- Floor plate of an indoor delivery robot; 3,000 a year. Datum: midway between the drive wheels; x rearward, y right, mm.
- Skirt: outer face 267 ahead, 263 behind, 219 each side, wall 3. Ten M4 screws from below, 18 inside that face, at ±20, 63, 117, 127 and 169° from the tail.
- Wheels 165 × 45 at (0, ±185). Axle clamps reached from below: |x| < 22, |y| > 124.
- Castors sweep circles 115 across at (-176, ±112) and (160, ±112). Rear castor bridges: M5, 156 × 26, running forward and outward at 45°.
- Pivot brackets at (-88, ±139), 230 N up each: M5, 24 × 21; two 4 mm dowels, 30 apart along x, set the toe within 0.5°.
- Spring towers at (52, ±139): M5, 23 × 24; in the middle an M6 stud comes 3 through the tower's foot.
- Walls, with their own M4 nuts: x -65, 10, 85, y ±85.
- M4 from above: battery tray (-46 and 74, ±63), battery (131, ±41). From below: charging block (215, ±31), terminals between.
- Cliff sensors at (-245, ±92), speaker at (-160, 0): M3.

Everything that rolls and everything that rides meets in this plate, so I keep it one flat piece of 3 mm S355 steel, laser cut and powder coated. One cutting program then places all the holes but the four for dowels, and a press tool isn't needed at 3,000 a year.

The outline stays 3 mm inside the skirt's wall. Wheel openings are 170 long, 5 more than the tyre's diameter, and they run out to the edge. A narrower notch reaches in to y = 122 for the axle clamps. Round wells clear the castors.

The M5 screws have clearance holes, so they can't steer the brackets. That is left to the dowel holes, drilled and reamed to 4.1 through a jig, whose bushes hold each within a zone of 0.05: a slack of 0.1 over a pitch of 30 lets a bracket turn by 0.2 degrees, and the scatter of the holes can double that.

An M4 screw is thicker than the plate, so where the plate itself must hold one, it gets a clinch nut in a 5.4 hole. Only the light sensors and the speaker use threads cut in the plate.

The model, in CadQuery:

```python
"""Chassis plate. The origin lies on the floor, midway between the drive wheels; z points up."""

import math
import cadquery as cq

WALL = 3  # moulded shells
NOSE_FULL, TAIL_FULL = 3.1, 3.4  # fullness of the plan: 2 would be an ellipse
SKIRT_ROWS = [(40, 267, 263, 218.5), (110, 270, 269, 223)]
SKIRT_Z = 44
CLEAR = {2: 2.4, 3: 3.4, 4: 4.5, 5: 5.5, 6: 6.6}  # ISO 273 clearance holes
NUT_HOLE = {4: 5.4, 5: 6.4}  # for self-clinching nuts
PLATE = 3
CHASSIS_Z = SKIRT_Z + WALL
CHASSIS_TOP = CHASSIS_Z + PLATE
WHEEL_D = 165
WHEEL_Y = 185
AXLE_END = 63
ARM_Y = 139
PIVOT_X = -96
PIVOT_AHEAD = 8
DOWEL_SLIP = 4.1
CAP_L = 44
SPRING_X = 52
CASTOR_X = (-173, 160)
CASTOR_Y = 112
CASTOR_WELL, WELL_AHEAD = 120, 3  # a front castor swings forward as it rises
BRIDGE_TURN = 45
BRIDGE_HOLES = (156, 26)
WALL_X, WALL_SCREW_Y = (-102, 122), 85
WALL_MID = sum(WALL_X) / 2
BATTERY, BATTERY_X = (220, 100, 100), 14
BATTERY_EAR = (14, 4)
SHELF_L = 150
CLIFF, CLIFF_AT, CLIFF_EYE = (18, 12, 12), (-245, 92), 8  # a range finder looks at the floor 90 ahead of each front castor's tread
CONTACT_X = 215
SPEAKER_X = -160  # it sounds downward
SIDES = (1, -1)


def grid(across, along):
    return [(x, y) for x in sorted({-across / 2, across / 2}) for y in sorted({-along / 2, along / 2})]


def on_each(places, holes):
    return [(x + u, y + v) for x, y in places for u, v in holes]


def between(rows, at):
    """The row at that place, on smooth curves through the given rows that never overshoot them."""
    at = min(max(at, rows[0][0]), rows[-1][0])
    rates = [[(v - u) / (b[0] - a[0]) for u, v in zip(a, b)] for a, b in zip(rows, rows[1:])]
    slopes = [rates[0], *([2 * p * q / (p + q) if p * q > 0 else 0 for p, q in zip(a, b)] for a, b in zip(rates, rates[1:])), rates[-1]]
    k = max(i for i in range(len(rows) - 1) if rows[i][0] <= at)
    h = rows[k + 1][0] - rows[k][0]
    t = (at - rows[k][0]) / h
    return [(1 + 2 * t) * (1 - t) ** 2 * a + t * (1 - t) ** 2 * h * p + t * t * (3 - 2 * t) * b + t * t * (t - 1) * h * q
            for a, b, p, q in zip(rows[k], rows[k + 1], slopes[k], slopes[k + 1])][1:]


def skirt_radius(turn, z):
    nose, tail, half = between(SKIRT_ROWS, z)
    reach, power = (tail, TAIL_FULL) if math.cos(turn) > 0 else (nose, NOSE_FULL)
    return (abs(math.cos(turn) / reach) ** power + abs(math.sin(turn) / half) ** power) ** (-1 / power)


def surface_point(radius, turn, z, inset=0.0):
    """A point that lies inset under the surface, at its height."""
    def on(a, h):
        return cq.Vector(radius(a, h) * math.cos(a), radius(a, h) * math.sin(a), h)
    normal = (on(turn + 0.01, z) - on(turn - 0.01, z)).cross(on(turn, z + 2) - on(turn, z - 2)).normalized()
    level = inset / (normal.x ** 2 + normal.y ** 2)
    point = on(turn, z)
    return point.x - normal.x * level, point.y - normal.y * level


def plan(radius, z, inset):
    """The outline of a form at that height, in arcs, for a plate that lies inside it."""
    points = [surface_point(radius, math.pi * (k + 1) / 20, z, inset) for k in range(41)]
    outline = cq.Workplane("XY", origin=(0, 0, CHASSIS_TOP)).moveTo(*points[0])
    for k in range(0, 40, 2):
        outline = outline.threePointArc(points[k + 1], points[k + 2])
    return outline.close()


def windows(places, length, width, r):
    return (
        cq.Workplane("XY", origin=(0, 0, CHASSIS_Z))
        .pushPoints(places)
        .rect(length, width)
        .extrude(PLATE)
        .edges("|Z")
        .fillet(r)
    )


CLIFFS = [(CLIFF_AT[0], s * CLIFF_AT[1]) for s in SIDES]
CLIFF_SCREWS = grid(0, CLIFF[0] + 8)
WELLS = [(x, s * CASTOR_Y) for x in (CASTOR_X[0] - WELL_AHEAD, CASTOR_X[1]) for s in SIDES]
BRIDGES = [cq.Location((CASTOR_X[1], s * CASTOR_Y, 0), (0, 0, 1), -s * BRIDGE_TURN) for s in SIDES]
BRIDGE_SCREWS = [(place * cq.Location((x, y, 0))).toTuple()[0][:2] for place in BRIDGES for x, y in grid(*BRIDGE_HOLES)]
PIVOTS = [(PIVOT_X + PIVOT_AHEAD, s * ARM_Y) for s in SIDES]
PIVOT_SCREWS, PIVOT_DOWELS = grid(24, 21), grid(30, 0)
TOWERS = [(SPRING_X, s * ARM_Y) for s in SIDES]
TOWER_SCREWS = grid(23, 24)
WALL_FEET = [(WALL_MID + x, s * WALL_SCREW_Y) for x in (-75, 0, 75) for s in SIDES]
TRAY_SCREWS = on_each([(BATTERY_X, 0)], grid(SHELF_L - 30, 126))
BATTERY_SCREWS = on_each([(BATTERY_X + (BATTERY[0] + BATTERY_EAR[0]) / 2, 0)], grid(0, 82))
CONTACT_SCREWS = on_each([(CONTACT_X, 0)], grid(0, 62))
SKIRT_SCREWS = [tuple(round(v) for v in surface_point(skirt_radius, math.radians(s * turn), SKIRT_Z, 18)) for turn in (169, 127, 117, 63, 20) for s in SIDES]
SPEAKER_SCREWS = on_each([(SPEAKER_X, 0)], grid(0, 52))

plate = (
    plan(skirt_radius, CHASSIS_Z, 6)
    .extrude(-PLATE)
    .pushPoints(WELLS).hole(CASTOR_WELL)
    .cut(windows([(0, s * (WHEEL_Y + 24)) for s in SIDES], WHEEL_D + 5, 100, 6))
    .cut(windows([(0, s * WHEEL_Y) for s in SIDES], CAP_L + 2, 2 * AXLE_END, 5))  # reach to the axle clamps
    .cut(windows([(CONTACT_X, 0)], 20, 48, 5))
    .cut(windows([(SPEAKER_X, y) for y in (-8, 0, 8)], 22, 5, 2))
)
plate = (
    plate
    .pushPoints(BRIDGE_SCREWS).hole(CLEAR[5])
    .pushPoints([*SKIRT_SCREWS, *TRAY_SCREWS, *BATTERY_SCREWS, *CONTACT_SCREWS]).hole(NUT_HOLE[4])
    .pushPoints([*on_each(PIVOTS, PIVOT_SCREWS), *on_each(TOWERS, TOWER_SCREWS)]).hole(CLEAR[5])
    .pushPoints(on_each(PIVOTS, PIVOT_DOWELS)).hole(DOWEL_SLIP)  # H7
    .pushPoints(WALL_FEET).hole(CLEAR[4])
    .pushPoints(TOWERS).hole(8)
    .pushPoints(CLIFFS).hole(CLIFF_EYE)
    .pushPoints([*SPEAKER_SCREWS, *on_each(CLIFFS, CLIFF_SCREWS)]).hole(3)
)

result = plate
```
